Outer half of a robot's left wheel arm, which is also its gearbox. Origin on the wheel axle, in the plane where the halves meet; x ahead, y down, z outward; mm.

- Axle bush: 8 diameter, z 12 to 17, with a 10 flange inside it. Load 31 N.
- Final gear: tip radius 15.8, z 5.5 to 10.8.
- Second gear: at (−16.1, −13.2), tip radius 10.4, on a 2 mm pin ending at z 13.2.
- Motor: 24.4 diameter, on the x axis from −29 to −59.8; a 10 × 24 × 1 steel plate on its front takes its torque.
- Worm on the motor's shaft, driving the second gear: tip radius 4.4, x −22.1 to −10.1.
- Inner half: screws at (8, −20.5), (−21.5, 11.5), (−46, −17.1).
- Pivot at (−54, 12): a 6.25 bearing slot starting at z 15.5.
- Spring, bore 11.9, pushes down 3.9 N at x = 27, y = −6.
- Upper stop touches at y = −19.
- Lower stop, at 13° of drop, touches from below at x = 34.5, y = −3.6.
- Tyre's inner face: z 16, radius 30; hollow inside radius 24.
- Grease inside, dust outside. 100,000 a year.

The rooms for the gears and the motor open toward the joint face, so this half leaves a plain two-part mould. ABS with 2 mm walls is enough for loads of some 30 N.

The gear chamber follows the gears, with about 1.1 round the final gear and 1.0 round the second. Its outside stops at about z 14, some 2 short of the tyre. Only the bush's boss, 12 across, reaches into the wheel's hollow.

The motor lies in a half cradle between two shoulders. A slot 1.45 wide takes its steel plate, so torque goes into the plate's edges and not into the round can.

The pivot is a hollow 6 mm trunnion on an 8.8 post. Its shoulder stands at z 15.05, leaving 0.45 of side play. A nose ahead carries half of the spring's 11.3 peg. Three lugs have 3 mm holes for the screws that shut the case.

CAD program (build123d, mm):

```python
"""Left outer gear case. Drawn as the right one, with y up, then mirrored at the end, so that y points down."""

import functools
from math import atan2, degrees, hypot, sqrt
from build123d import *

WALL = 2.5
DRAFT = 1
PILOT = 2.1
CLEAR = 3
CASE_PIN_SEAT = 1.98
WORM_X = 84
ARM = 54
PIVOT_DOWN = 12
MODULE = 0.8
FINAL_TEETH = 38
PINION_TEETH = 14
WORM_WHEEL_TEETH = 24
WORM_D = 7.2
GEAR_V = (WORM_D + MODULE * WORM_WHEEL_TEETH) / 2
GEAR_U = -sqrt((MODULE * (FINAL_TEETH + PINION_TEETH) / 2) ** 2 - GEAR_V**2)
MOTOR_D = 24.4
MOTOR_L = 30.8
MOTOR_U = -29
MOTOR_PLATE = (10, 24, 1)
CASE_WALL = 2
CASE_OUT = 14
CASE_R = 19
GEAR_PIN_W = -6.8
GEAR_PIN_L = 20
CASE_SCREWS = [(8, 20.5), (-21.5, -11.5), (-46, 17.1)]
TRUNNION_D, TRUNNION_SEAT, TRUNNION_END = 6, 15.05, 18.6
SHELF_U, SHELF_V, SHELF_T, SHELF_W, SPRING_U, SPRING_PEG = 34.5, 6, 2.4, 7.5, 27, 11.3
FINGER_AT, FINGER_D = (11, 11), 3.2  # on the inner half only: presses a switch when the wheel drops
BUSH_D = 8
BUSH_OUT = 11
BUSH_IN = -2
DROP_SWITCH_X = 71.9
ADD, CUT, KEEP = Mode.ADD, Mode.SUBTRACT, Mode.INTERSECT
UP, DOWN = (0, 0, 1), (0, 0, -1)


def outline(points):
    """A closed polygon; a third number rounds that corner."""
    if sum(a[0] * b[1] - a[1] * b[0] for a, b in zip(points, [*points[1:], points[0]])) < 0:
        points = points[::-1]
    with BuildSketch() as sketch:
        Polygon(*[p[:2] for p in points], align=None)
        for x, y, r in [p for p in points if len(p) > 2 and p[2]]:
            fillet(sketch.vertices().sort_by_distance((x, y, 0))[0], r)
    return sketch.face()


def rect(w, h, x=0, y=0, r=0):
    return outline([(x + i * w / 2, y + j * h / 2, r) for i, j in ((-1, -1), (1, -1), (1, 1), (-1, 1))])


def span(x0, x1, y0, y1, r=0):
    return rect(abs(x1 - x0), abs(y1 - y0), (x0 + x1) / 2, (y0 + y1) / 2, r)


def disc(d, x=0, y=0):
    return Face(Wire.make_circle(d / 2, Plane((x, y, 0))))


def link(a, b, w):
    """A bar with round ends about a and b."""
    with BuildSketch() as sketch:
        with Locations(((a[0] + b[0]) / 2, (a[1] + b[1]) / 2)):
            SlotCenterToCenter(hypot(b[0] - a[0], b[1] - a[1]), w, rotation=degrees(atan2(b[1] - a[1], b[0] - a[0])))
    return sketch.face()


def merged(*faces, less=(), within=None, corners=()):
    """The faces as one; corners: (x, y, radius) rounds the nearest corner."""
    with BuildSketch() as sketch:
        add(list(faces))
        if less:
            add(list(less), mode=CUT)
        if within:
            add(within, mode=KEEP)
        for x, y, r in corners:
            fillet(sketch.vertices().sort_by_distance((x, y, 0))[0], r)
    return sketch.face()


def drafted(face, z0, z1, draft=DRAFT, on=Plane.XY):
    """The face at z0, narrowing toward z1."""
    face = face if face.normal_at().Z > 0 else -face
    solid = Solid.extrude(face, Vector(0, 0, z1 - z0))
    if draft:
        sides = [f for f in solid.faces() if abs(f.normal_at().Z) < 0.5]
        solid = solid.draft(sides, Plane((0, 0, 0), z_dir=UP if z1 > z0 else DOWN), draft)
    return on.location * Pos(0, 0, z0) * solid


def pad(faces, z0, z1, draft=DRAFT, on=Plane.XY, mode=ADD):
    add([drafted(f, z0, z1, draft, on) for f in (faces if isinstance(faces, list) else [faces])], mode=mode)


def pocket(faces, z0, z1, draft=DRAFT, on=Plane.XY):
    pad(faces, z0, z1, draft, on, CUT)


def boss(spots, d, z0, z1, draft=DRAFT, on=Plane.XY):
    pad([disc(d, *at) for at in spots], z0, z1, draft, on)


def bore(spots, d, z0, z1, draft=0, on=Plane.XY):
    pocket([disc(d, *at) for at in spots], z0, z1, draft, on)


def spun(profile, at=(0, 0), on=Plane.XY, start=0, arc=360):
    """A profile of (radius, z) revolved about z."""
    return on.location * Pos(*at) * Rot(0, 0, start) * Solid.revolve(Plane.XZ * outline(profile), arc, Axis.Z)


CENTRE = [(0, 0)]


def gear_chamber(grow):
    r, small = CASE_R - CASE_WALL + grow, MODULE * (WORM_WHEEL_TEETH / 2 + 1) + 1 + grow
    return merged(disc(2 * r), disc(2 * small, GEAR_U, GEAR_V), span(MOTOR_U + CASE_WALL - grow + 0.4, 0, -5.6 - grow, GEAR_V - 3), corners=[(-5, 17.5, 3), (-16.5, -6.5, 1.5)])


ALONG_MOTOR = Plane((0, 0, 0), (0, 0, 1), (1, 0, 0))  # z along the motor's shaft


def motor_room():
    """Cradles the motor's can between two shoulders."""
    back, r = MOTOR_U - MOTOR_L, MOTOR_D / 2 + 0.03
    return spun([(0, back - 3.2), (10, back - 3.2), (10, back - 0.35), (r, back - 0.2), (r, MOTOR_U), (3.3, MOTOR_U + 0.5), (3.3, MOTOR_U + 4), (0, MOTOR_U + 4)], on=ALONG_MOTOR, start=180)


def gear_case_half(way, depth):
    """The outer (way 1) or inner (-1) half of the arm, open toward z = 0."""
    shell, back = MOTOR_D / 2 + CASE_WALL, MOTOR_U - MOTOR_L
    barrel = [(0, back - 3), (shell - 0.3, back - 1.8), (shell, back + 2), (shell, MOTOR_U + 1.6), (0, MOTOR_U + 2.8)]
    lugs = [link(at, toward, 6.2) for at, toward in zip(CASE_SCREWS, ((6.6, 17), (-21.5, -6.5), (-46, 13)))]
    pivot, pin, bush = [(-ARM, -PIVOT_DOWN)], [(GEAR_U, GEAR_V)], BUSH_OUT + 1 if way > 0 else BUSH_IN - 1
    with BuildPart() as part:
        pad(gear_chamber(CASE_WALL), 0, way * depth)
        add(spun(barrel, on=ALONG_MOTOR, start=-90 * way, arc=180))
        pad(span(MOTOR_U - 2.5, MOTOR_U + 5.6, -7, 7), 0, way * (MOTOR_PLATE[1] / 2 + 1.7))  # blister over the motor's plate
        pad(lugs, 0, way * (WALL if way > 0 else 7), 0 if way > 0 else DRAFT)
        pad(span(CASE_R - 2, SHELF_U, SHELF_V - SHELF_T, SHELF_V), 0, way * SHELF_W, 0.5)  # nose that carries the spring, on a cross
        r = SPRING_PEG / 2
        peg = spun([(0, SHELF_V - 1), (r, SHELF_V - 1), (r, SHELF_V + 2), (r - 1, SHELF_V + 3.5), (0, SHELF_V + 3.8)], on=Plane((SPRING_U, 0, 0), (0, 0, 1), (0, 1, 0)), start=-90 * way, arc=180)
        add([peg & drafted(rect(w, 12, SPRING_U, SHELF_V), 0, way * deep, 0.5) for w, deep in ((1.6, r + 1), (2 * r + 1, 1))])
        boss(pivot, 8.8, 0, way * TRUNNION_SEAT, 0.6)
        boss(pivot, TRUNNION_D, way * TRUNNION_SEAT, way * TRUNNION_END, 0.5)
        bore(pivot, 3, way * TRUNNION_END, way * 8, DRAFT)
        pocket(gear_chamber(0), 0, way * (depth - CASE_WALL))
        add(motor_room(), mode=CUT)
        pocket(rect(MOTOR_PLATE[2] + 0.45, MOTOR_PLATE[0] + 0.4, MOTOR_U + MOTOR_PLATE[2] / 2 + 0.025), 0, way * (MOTOR_PLATE[1] / 2 + 0.4), 0.6)
        pocket(span(MOTOR_U + 0.5, MOTOR_U + 3.8, -3.1, 3.1), 0, way * 11.6)  # for the heads of its screws
        if way > 0:
            boss(CENTRE, 12, depth - 1, bush + 5)
            boss(pin, 5.4, depth, depth + 0.6, 10)
            bore(pin, 2.04, 0, GEAR_PIN_W + GEAR_PIN_L + 0.2)
            bore(CASE_SCREWS, CLEAR, 0, WALL)
        else:
            boss(CENTRE, 12, CASE_WALL - depth, bush, 2)
            boss([FINGER_AT], FINGER_D + 0.06, -depth, DROP_SWITCH_X - 1.6 - WORM_X, 0.6)
            boss(pin, 5.4, CASE_WALL - depth, -2.2)
            bore(pin, CASE_PIN_SEAT, 0, GEAR_PIN_W)
            bore(CASE_SCREWS, PILOT + 0.06, 0, -7, 0.6)
        bore(CENTRE, BUSH_D - 0.01, bush, bush + way * 5, 0.52)
    return part.part


@functools.cache
def make_right_outer_case():
    return gear_case_half(1, CASE_OUT)


piece = make_right_outer_case()
plane = Plane.XZ

with BuildPart() as part:
    mirror(piece, plane)

result = part.part
```
